We need the outer skin of the hinged battery lid on a panel-cleaning robot. It sheds rain and jets, and carries the water post.

Datum: deck top at the hull's centre; x right, y forward.
- Opening in the deck: x ±104, y −243 to 196.
- Welded under the skin: a 4 mm frame that backs a gasket, 6 mm thick free and to be squeezed to 4. Ribs and a stiffener under the skin carry the post's 48 N m.
- Hinge knuckles, 9 mm high, are welded against the lid's front face at y 213.
- Post foot: M5 screws at x ±23, y 32 and 72.
- Closing knobs, M5 studs: (±70, −257). Lifting knob, M5 stud: (0, −232).
- Handle feet stand at x ±120; the deck ends at y −304.

It is opened daily, in full sun. 300 a year.

The gasket wants a definite squeeze, so the lid's own edges act as the stop. Four flanges folded down 10 mm rest on the deck. Under a 2 mm skin they leave 8 mm: 4 for the frame and 4 for the squeezed gasket, however hard the knobs are turned. They also stiffen the edge, throw water outside the seal, and give the hinge knuckles a face to be welded to.

The sheet is 5052 aluminium, laser cut and folded to a shallow pan, which suits 300 a year and keeps the lid light to lift. Ribs carry the post, so 2 mm is enough for the skin.

It measures 238 × 483 mm. The width stays 1 mm inside the handle feet on each side and still leaves 15 mm beyond the opening for gasket and flange. The rear edge, at y −270, takes in the closing knobs. Their holes are 6.6 mm so that the studs find their threads as the lid swings down; the other five are 5.5 mm.

CAD program (FreeCAD, mm):

```python
"""Lid. Origin on the top face, over the middle of the hull."""

from math import sqrt

import FreeCAD as App
import Part
from FreeCAD import Vector

SIDES = (-1, 1)  # left, right
CLEAR = {3: 3.4, 4: 4.5, 5: 5.5, 6: 6.6, 8: 9}
LID_X, LID_REAR, LID_FRONT, LID_H, LID_T = 119, -270, 213, 10, 2
KNOB_X, KNOB_Y, PULL_KNOB_Y = 70, -257, -232
POST_Y = 52
FOOT_SCREWS = [(s * 23, e * 20) for s in SIDES for e in SIDES]


def folded(across, along, height, t):
    """A sheet along y with its two long edges folded up, inside radius t."""
    def line(a, b):
        return Part.makeLine(Vector(a[0], -along, a[1]), Vector(b[0], -along, b[1]))

    def bend(side, radius):
        x, z, d = across - 2 * t, 2 * t, radius / sqrt(2)
        return Part.Arc(
            Vector(side * (x + radius), -along, z),
            Vector(side * (x + d), -along, z - d),
            Vector(side * x, -along, z - radius),
        ).toShape()

    inside, flat = across - t, across - 2 * t
    section = Part.Wire([
        line((-across, height), (-across, 2 * t)),
        bend(-1, 2 * t),
        line((-flat, 0), (flat, 0)),
        bend(1, 2 * t),
        line((across, 2 * t), (across, height)),
        line((across, height), (inside, height)),
        line((inside, height), (inside, 2 * t)),
        bend(1, t),
        line((flat, t), (-flat, t)),
        bend(-1, t),
        line((-inside, 2 * t), (-inside, height)),
        line((-inside, height), (-across, height)),
    ])
    return Part.Face(section).extrude(Vector(0, 2 * along, 0))


def pan(half_x, half_y, height, t):
    """A sheet on z = 0 with four edges folded up, inside radius t; they meet edge to edge above a corner relief."""
    parts = []
    for across, along, angle in ((half_x, half_y, 0), (half_y, half_x, 90)):
        shapes = [folded(across, along - 2.25 * t, height, t)]
        reach = along - t - 0.2
        for x in (-across, across - t):
            shapes.append(Part.makeBox(t, 2 * reach, height - 2 * t, Vector(x, -reach, 2 * t)))
        parts += [s.rotated(Vector(0, 0, 0), Vector(0, 0, 1), angle) for s in shapes]
    return parts[0].multiFuse(parts[1:]).removeSplitter()


def hole(x, y, diameter):
    return Part.makeCylinder(diameter / 2, LID_T + 2, Vector(x, y, -LID_T - 1))


lid = pan(LID_X, (LID_FRONT - LID_REAR) / 2, LID_H, LID_T)
lid = lid.rotated(Vector(0, 0, 0), Vector(1, 0, 0), 180)
lid = lid.translated(Vector(0, (LID_FRONT + LID_REAR) / 2, 0))

holes = [hole(x, POST_Y + y, CLEAR[5]) for x, y in FOOT_SCREWS]
holes.append(hole(0, PULL_KNOB_Y, CLEAR[5]))
holes += [hole(s * KNOB_X, KNOB_Y, CLEAR[6]) for s in SIDES]

result = lid.cut(holes)
Part.show(result)
```
